- Carries a live M4 terminal pole out of a flat heater, so that its lug lies in cooler wool. Heights are from the heater's lid.
- The lid is earthed, 0.8 mm thick, and has an 11.5 mm hole round the pole. Mica lies directly under it.
- The next pole is 24 mm away. A steel brace 12 mm high stands 10.5 mm from the pole's axis.
- An earthed plate 1 mm thick lies at 12 mm, with a 14.6 mm hole round the pole. It has to hold the part down.
- The wool has a 16 mm hole, which opens at 42 mm into a hollow for the lug and ends at 72 mm.
- 220 V. The lid reaches 300 °C; the lead's PTFE bears 260 °C.
- Allow a 30 N sideways pull on the lug, 5 mm beyond the part's end.
- Yearly need: 15,000.

The part must insulate at 300 °C, stand upright and survive a tug on the lead. Steatite does this, and a stepped round shape with one straight bore can be dry-pressed along its axis and fired.

A spigot 11 mm across and 0.8 mm long drops through the lid onto the mica. It centres the part and keeps the lid's edge away from the pole. Above it a collar of 20 mm, as high as the braces at 12 mm, lies under the plate, which bears on it over 2.2 mm all round. The collar clears the brace by 0.5 mm and its neighbour by 4 mm.

The post is 14 mm across and ends at 46 mm, inside the wool's hollow and well away from the hot lid. From its end to the earthed plate is 33 mm of surface.

With 30 N on the lug, the post just above the collar sees 30 × 39 / 267 mm³ = 4.4 MPa, which is small for steatite. The bore is 4.5 mm for the M4 pole.

The model, in FreeCAD:

```python
"""Pole insulator. Stands on the lid at z = 0, and leads a pole out of the heat. The earthed plate clamps its collar, and takes a pull on the lead."""

import FreeCAD as App
import Part
from FreeCAD import Vector

SHEATH_T = 0.8
POST_D = 14
POST_COLLAR = 20
POST_SPIGOT = 11
POST_H = 46
BRACE_H = 12
CLEAR = {3: 3.4, 4: 4.5, 5: 5.5, 6: 6.6, 8: 9}


def turned(*profile):
    """Revolves a profile of (r, z) about the z axis."""
    points = [Vector(r, 0, z) for r, z in profile]
    face = Part.Face(Part.makePolygon(points + points[:1]))
    return face.revolve(Vector(0, 0, 0), Vector(0, 0, 1), 360)


bore, r, collar = CLEAR[4] / 2, POST_D / 2, POST_COLLAR / 2
result = turned((bore, -SHEATH_T), (POST_SPIGOT / 2, -SHEATH_T), (POST_SPIGOT / 2, 0), (collar - 0.5, 0), (collar, 0.5), (collar, BRACE_H - 0.5), (collar - 0.5, BRACE_H), (r, BRACE_H),
                (r, POST_H - 1), (r - 1, POST_H), (bore, POST_H))
Part.show(result)
```
